A bundle of thin wires, 6.1 mm thick, is twisted up to a full turn either way along the axis of a robot joint, and must be gripped at both ends of that stretch so that nothing beyond it moves. The same part serves both ends: at one it sits in a circuit board 1.6 mm thick with a 20 mm hole, at the other in a plastic ring whose 20 mm bore has a 1.6 mm thick lip with a groove behind it, 22 mm across and 2 mm wide. Plugs are already on the wires, it is fitted by hand, and 2000 are needed a year.

It has to grip wires without cutting them and spring into a hole by hand, so it is moulded in NBR rubber.

The hole is 5.5 mm, a tenth under the bundle, and its edges are rounded where the wires begin to twist. The neck is 20.3 mm across in a 20 mm bore, so friction keeps the grommet from turning with the bundle.

A 1.6 mm groove fits both the board and the ring's lip. The entering flange is only 21.9 mm across and chamfered: it pushes through by hand and fits the 22 mm groove. The other flange is larger, 23.3 mm, and acts as a stop.

Between hub and rim the rubber thins to a 1.6 mm web, which lets the hub give a little. A knife slit opens the grommet round the wires, since the plugs would not pass.

The model, in CadQuery:

```python
"""Cable grommet 40. Grips the harness on the axis: one in the drive board's bore, one in the guard ring."""

import cadquery as cq

BOARD_T = 1.6
GUARD_LIP = 2  # cable guards
GROMMET_GRIP = 0.15  # a grommet's neck is so much wider than its bore, on the radius, so that it does not turn there

board_bore = 20
bundle = 5.5  # bore of the grommet, a tenth less than the bundle that it grips

# It is slit with a knife after moulding, to open round the harness; the slit is drawn shut
neck, top = board_bore / 2 + GROMMET_GRIP, BOARD_T + GUARD_LIP
grommet = (
    cq.Workplane("XZ")
    .polyline([
        (bundle / 2, -GUARD_LIP), (neck + 0.8, -GUARD_LIP), (neck + 0.8, 0), (neck, 0),
        (neck, BOARD_T), (neck + 1.5, BOARD_T), (neck + 1.5, top), (bundle / 2, top),
    ])
    .close()
    .revolve(360, (0, 0), (0, 1))
    .edges(cq.selectors.RadiusNthSelector(0)).fillet(0.8)
    .faces("<Z").edges(cq.selectors.RadiusNthSelector(-1)).chamfer(1)
    .faces(">Z").edges(cq.selectors.RadiusNthSelector(-1)).fillet(1)
)
for z in (-GUARD_LIP, BOARD_T):  # a thin web between hub and rim
    grommet = grommet.cut(
        cq.Workplane("XY", origin=(0, 0, z))
        .circle((board_bore - 3) / 2)
        .circle((bundle + 3.6) / 2)
        .extrude(GUARD_LIP)
    )

result = grommet
```
